We need the flat frame member that closes the long side of an outdoor, oil-filled transformer tank above and below its cooling wall. One piece must serve both.

Measure from its outer long edge:
- The tank is 1332 mm long. The end members butt against the inside face.
- In the lower place, the floor takes up the first 8 mm.
- The cooling wall's sheet lies on the outside, with its edge at 77 mm. Corner strips begin at 108 mm.
- In the upper place, the rim is welded outside the first 8 mm, and gussets and lifting hooks (12.4 kN a hook) reach 105 mm.
- At each end a hollow wing, 63 mm wide and flush with the tank's end, stands on the outside. Its closed end, a 5 mm wall, has its inside at 65 mm. Neither oil nor air may be trapped there.

In a fault the wall's edge pulls outward with 18 N per mm. 600 a year.

The band has to join floor or rim to the cooling wall, carry the wall's pull, and let the wings drain and vent. It is a plain blank, laser-cut from S235 plate, because everything round it is welded on.

It measures 1332 × 108 × 8 mm. The height meets the corner strips, and leaves 3 mm below the roots of the hooks and gussets. The wall's sheet laps it by 31 mm.

In the lower place the band acts as a cantilever from the floor, with a lever of 77 − 8 = 69 mm. The wall's pull gives 18 × 69 / (8² / 6) = 116 MPa, against a yield of 235 MPa.

Behind the band, each wing has a blind pocket 43 mm high. A 16 mm hole near each end opens it to the tank. It drains oil in the lower place and vents air in the upper one. Its edge is 64 mm from the outer long edge. Both holes so run 1 mm under the wing's end wall, and leave 4 mm of its thickness on the band, inside the weld. If they sat 4 mm farther from that edge, a layer 3 mm deep would stay at the closed end.

The part in OpenSCAD (millimetres):

```openscad
// Long band, centred on the origin. Its outer long edge is at y = +54; VENT_UP counts from the inner one, at y = -54.

$fn = 96;

TANK_X = 666;
PLATE_T = 8;
BAND_H = 108;
VENT_D = 16;   // holes that vent and drain the wings
VENT_UP = 36;  // the holes run 1 mm under the wing's end wall, so that nothing stays there
WING_W = 63;
WING_X = TANK_X - WING_W / 2;
length = 2 * TANK_X;
width = BAND_H;
thickness = PLATE_T;
holes = [for (x = [-WING_X, WING_X]) [x, VENT_UP - BAND_H / 2]];
hole_d = VENT_D;

linear_extrude(thickness)
    difference() {
        square([length, width], center = true);
        for (p = holes)
            translate(p) circle(d = hole_d);
    }
```
